The last shaft of a robot's wrist carries the tool on an ISO 9409-1-31.5-4-M5 face and turns it with up to 2.4 N m, while a hard stop of the wrist bends it with up to 4.8 N m. Measured back from the tool face, a fixed clamp plate with a 16 mm hole lies from 7.9 to 9.8 mm, two ball bearings (10 × 19 × 5 mm) from 9.8 to 14.8 and 22.3 to 27.3 mm with a spacer between their inner rings, and a bevel pinion with a 6 mm bore and a 2 mm keyway from 27.3 to 38.5 mm. At full torque its mate's teeth push the pinion sideways with 345 N, 36.8 mm behind the tool face. Pinion, rings and spacer must be clamped together from the rear end. One arm needs one, so 300 a year, for dry indoor use.

Flange and shaft are one piece turned from C45 bar, so no joint can loosen under the tool. Bearing seats and nose come from one chucking, and the part is blackened.

The flange is 7.2 mm thick, which leaves 0.7 mm to the clamp plate. At 48 mm across it is wider than the standard's 40, so tools must centre in the recess. It has four M5 threads and a 5 mm dowel hole on 31.5 mm, and a 20 mm recess 3 mm deep. A 12.4 mm shoulder reaches through the plate's hole and bears on the first inner ring.

At the 9.99 mm bearing seat, bending gives 32 × 4,800 / (π × 10³) = 49 MPa. The 6 mm nose is the weak section: past the screw's hole the keyseat leaves a 4.8 mm core, and 2.4 N m gives 16 × 2,400 / (π × 4.8³) = 111 MPa in shear. The pinion's side force acts 8 mm from the keyseat's end. Against bending the nose has more than this core: the 6 mm round less its 2 × 1.2 mm keyseat has a section modulus of π × 6³ / 32 − 2 × 1.2 × 4.8² / (2 × 6) = 16.6 mm³, so the force adds 345 × 8 / 16.6 = 166 MPa. Together that is √(166² + 3 × 111²) = 254 MPa, while normalised C45 bar of this size yields at about 305 MPa, so C45 bears it. The clamped pinion takes some of the bending, but how much is not known. The bending reverses as the shaft turns. At the joint's rated 1.2 N m it is 83 MPa, or 133 MPa with a notch factor of 1.6 for the keyseat's end, and C45 endures about 250 MPa.

The bearing seat ends 0.5 mm inside the last ring. An M2.5 screw in the nose therefore clamps pinion, rings and spacer against the shoulder, not against the step.

The model, in CadQuery:

```python
"""Roll shaft. The tool face is at z = 50.8 and looks along +z, so a place measured back from it lies at 50.8 less that measure."""

import math
import cadquery as cq

FLANGE_Z = 50.8
THREAD = {2.5: 0.45, 3: 0.5, 4: 0.7, 5: 0.8, 6: 1, 8: 1.25, 10: 1.5}
RING_SLIP = 0.01
LEAD = 0.4
ROLL_BEARING = (10, 19, 5)
NECK = 41
ROLL_BEARING_X = (23.5, 36)
ROLL_NOSE_D = 6
ROLL_KEY, ROLL_KEY_SEAT, ROLL_KEY_Z = (2, 8), 1.8, 18
FLANGE_D, FLANGE_BACK, FLANGE_PCD, FLANGE_RECESS = 48, 43.6, 31.5, (20, 3)  # holes and recess as ISO 9409-1-31.5-4-M5


def chamfered(points):
    """The corners of a half section; a third number breaks that corner by so much."""
    out = []
    for before, corner, after in zip(points[-1:] + points[:-1], points, points[1:] + points[:1]):
        if len(corner) == 2:
            out.append(corner)
            continue
        for other in (before, after):
            f = corner[2] / math.dist(corner[:2], other[:2])
            out.append((corner[0] + f * (other[0] - corner[0]), corner[1] + f * (other[1] - corner[1])))
    return out


def turned(points):
    return cq.Workplane("XZ").polyline(chamfered(points)).close().revolve(360, (0, 0, 0), (0, 1, 0))


def tapped(d, depth):
    """A blind thread, with its core hole three pitches deeper."""
    core, floor = round(d - THREAD[d], 2), -depth - 3 * THREAD[d]
    return turned([(0, 0), (d / 2, 0), (d / 2, -depth), (core / 2, -depth), (core / 2, floor), (0, floor - 0.3 * core)])


ROLL_TIP, NOSE_THREAD, ROLL_STEP = 12.7, 5.6, ROLL_BEARING_X[0] + 0.5
ROLL_SHAFT = [(0, ROLL_TIP), ((ROLL_NOSE_D - RING_SLIP) / 2, ROLL_TIP, 0.3), ((ROLL_NOSE_D - RING_SLIP) / 2, ROLL_STEP), ((ROLL_BEARING[0] - RING_SLIP) / 2, ROLL_STEP, LEAD), ((ROLL_BEARING[0] - RING_SLIP) / 2, NECK), (6.2, NECK),
              (6.2, FLANGE_BACK), (FLANGE_D / 2, FLANGE_BACK, LEAD), (FLANGE_D / 2, FLANGE_Z, LEAD), (FLANGE_RECESS[0] / 2, FLANGE_Z, LEAD), (FLANGE_RECESS[0] / 2, FLANGE_Z - FLANGE_RECESS[1]), (0, FLANGE_Z - FLANGE_RECESS[1])]

# four threads and the dowel hole
flange_back = cq.Workplane("XY", origin=(0, 0, FLANGE_BACK))
threads = flange_back.polarArray(FLANGE_PCD / 2, 45, 360, 4).circle(5 / 2).extrude(FLANGE_Z - FLANGE_BACK)
dowel = flange_back.moveTo(0, FLANGE_PCD / 2).circle(5 / 2).extrude(FLANGE_Z - FLANGE_BACK)

nose_thread = tapped(2.5, NOSE_THREAD).rotate((0, 0, 0), (1, 0, 0), 180).translate((0, 0, ROLL_TIP))

nose_seat = (
    cq.Workplane("YZ", origin=(ROLL_KEY_SEAT, 0, ROLL_KEY_Z))
    .slot2D(ROLL_KEY[1], ROLL_KEY[0], 90)
    .extrude(ROLL_KEY[0])
)

result = turned(ROLL_SHAFT).cut(threads).cut(dowel).cut(nose_thread).cut(nose_seat)
```
